This arm reaches forward from a robot's chassis and carries one roller of its sprung bumper. Measured from the chassis' front wall, on the arm's middle line and at the height of the roller's track: the roller's axis stands 188 mm ahead and moves 30 mm back. It is centred at both ends of that way and may go up to 7 mm sideways between them, and a sideways push must drive it back. The roller has a 12 mm neck and a 40 mm flange that runs on the track; a 35 mm washer follows 6.5 mm below the flange. The bumper's 30 mm tube crosses above the roller, its axis 18 mm up, and slants back outboard by 23°. The chassis' side wall lies 49 mm outboard and reaches 10 mm ahead. The floor reaches as far, its top 5 mm below the track, and has a notch 80 mm wide for the arm's underside. A sensor bracket needs two 4 mm rivets, 87.5 mm ahead and 26 mm apart. A boot on the bumper can press 1,230 N on the roller. The yearly need is 120, for wet, ammonia-laden poultry houses.

The load hangs far out, so the arm is a channel, laser cut from 6 mm aluminium 5052 and folded. Six millimetres leave the washer 0.5 mm of play. The channel is 98 mm wide, so its outer flange lies against the front 10 mm of the side wall and can be welded there as well as to the front wall.

The flanges taper from 58 to 26 mm high and end 118 mm out. Further on, the slanting tube would hit the outer one when the bumper is pushed back. From there a flat tongue, 66 mm wide, carries the roller. Its stress is 1,230 × 70 / 396 = 217 N/mm², a little over the sheet's yield of about 190. A full boot load may leave a small set, but the tongue does not fold.

The tongue must close the window in front of the roller, so it ends 202 mm out, and its outboard corner stands nearly 1 mm in front of the tube's face. With the bare tube, a leg or a post there would meet the fixed arm after a few millimetres at most, while the bumper's sensors need 4 mm to trip and the robot up to 22 mm more to stand. So the bumper's designer is asked for an apron in front of each tongue: 80 mm wide, reaching from 10 mm below the track up to the tube's axis, and 31 mm clear of the tongue's end, so that it still covers the arm when pushed back by 30 mm. It may rise no higher, as the hubs of the robot's whips pass 3 mm above it. The robot must not run without this apron.

The roller's axis has a diamond to move in, with its sides cut off at 7 mm; the window is 6 mm larger all round, for the neck. Its ramps allow 0.8 mm sideways for each millimetre back. The inside bend radius of 9 mm suits this thickness.

The model, in build123d:

```python
"""Bow outrigger. x runs ahead from the front wall, y = 0 is the middle line, and z = 0 is the underside, 6 below the roller's track."""

from build123d import *

SIDES = (1, -1)
X = Vector(1, 0, 0)
Z = Vector(0, 0, 1)
RIVET_HOLE = 4.2
RIM_Z = 110
FLANK = ((380, -450, RIM_Z), (1, 0.04, 0.05))
BUMPER_Z = 91
BUMPER_APEX = -702
BUMPER_CORNER = -535
BUMPER_OUT = 2.5
BOW_GUIDE_X = 148
GUIDE_BACK = 30
BOW_SWAY = 7
SIDE_SWAY = 12
ROLLER_D = 12
OUTRIGGER_T = 6
OUTRIGGER_R = 9
BOW_OUTRIGGER_W = 98
OUTRIGGER_H = 58
OUTRIGGER_TIP = 26
TONGUE_END = 14
FLAG_AT = 38
SENSOR_AT = 62
SENSOR_BRACKET_T = 2
SENSOR_RIVET_PITCH = 26
SPRING_L = 75
END_WALL_Y = (-450, 195)


def at(origin, z_dir=Z, x_dir=None):
    return Plane(origin, x_dir=x_dir, z_dir=z_dir).location


def on_facet(facet, side=1, x=None, y=None, z=None):
    """A place on a facet, from two of its coordinates; its own x is level."""
    point, out = facet
    given = [x, y, z]
    free = given.index(None)
    given[free] = point[free] - sum(out[k] * (given[k] - point[k]) for k in range(3) if k != free) / out[free]
    normal = Vector(side * out[0], out[1], out[2])
    return at((side * given[0], given[1], given[2]), normal, Z.cross(normal))


def bumper_point(facet, y):
    return on_facet(facet, y=y, z=BUMPER_Z).position + X * BUMPER_OUT


bumper_corner = bumper_point(FLANK, BUMPER_CORNER)
bumper_apex = Vector(0, BUMPER_APEX, BUMPER_Z)
bow_way = (bumper_corner - bumper_apex).normalized()
bow_guide = bumper_apex + bow_way * BOW_GUIDE_X / bow_way.X
BOW_REACH = END_WALL_Y[0] - bow_guide.Y
HOOK_AT = FLAG_AT + SPRING_L
bracket_holes = [Pos((SENSOR_AT + HOOK_AT) / 2, k * SENSOR_RIVET_PITCH / 2, SENSOR_BRACKET_T) for k in SIDES]


def drill(places, d, depth, home=Location()):
    """Holes at the places, as deep to either side; home is where the piece stands."""
    with Locations(*(home.inverse() * p for p in places)):
        Cylinder(d / 2, 2 * depth, mode=Mode.SUBTRACT)


def folded(plane, points, thickness, radius):
    """The section of a folded sheet, from the corners of its middle line."""
    with BuildSketch(plane) as section:
        with BuildLine():
            FilletPolyline(*points, radius=radius + thickness / 2)
        trace(line_width=thickness)
    return section.sketch


def guide_window(sway):
    """A roller's room along x: it can go sideways only by leaving the V at either end."""
    end = GUIDE_BACK / 2
    with BuildSketch() as window:
        Polygon((-end, 0), (0, -SIDE_SWAY), (end, 0), (0, SIDE_SWAY), align=None)
        Rectangle(GUIDE_BACK + 2, 2 * sway, mode=Mode.INTERSECT)
        offset(amount=ROLLER_D / 2)
    return window.sketch


def outrigger(width, flanges):
    """A tapered channel along x."""
    t, leg = OUTRIGGER_T, (width - OUTRIGGER_T) / 2
    with BuildPart() as channel:
        extrude(folded(Plane.YZ, [(-leg, OUTRIGGER_H), (-leg, t / 2), (leg, t / 2), (leg, OUTRIGGER_H)], t, OUTRIGGER_R), amount=flanges, dir=X)
        split(bisect_by=Plane((0, 0, OUTRIGGER_H), z_dir=(OUTRIGGER_H - OUTRIGGER_TIP, 0, flanges)), keep=Keep.BOTTOM)
    return channel.part


web = BOW_OUTRIGGER_W - 2 * (OUTRIGGER_T + OUTRIGGER_R + 1)
with BuildPart() as arm:
    add(outrigger(BOW_OUTRIGGER_W, HOOK_AT + 5))
    with BuildSketch():
        RectangleRounded(BOW_REACH + TONGUE_END, web, web / 2 - 1, align=(Align.MIN, Align.CENTER))
        add(Pos(BOW_REACH - GUIDE_BACK / 2, 0) * guide_window(BOW_SWAY), mode=Mode.SUBTRACT)
    extrude(amount=OUTRIGGER_T)
    drill(bracket_holes, RIVET_HOLE, 2 * OUTRIGGER_T)

result = arm.part
```
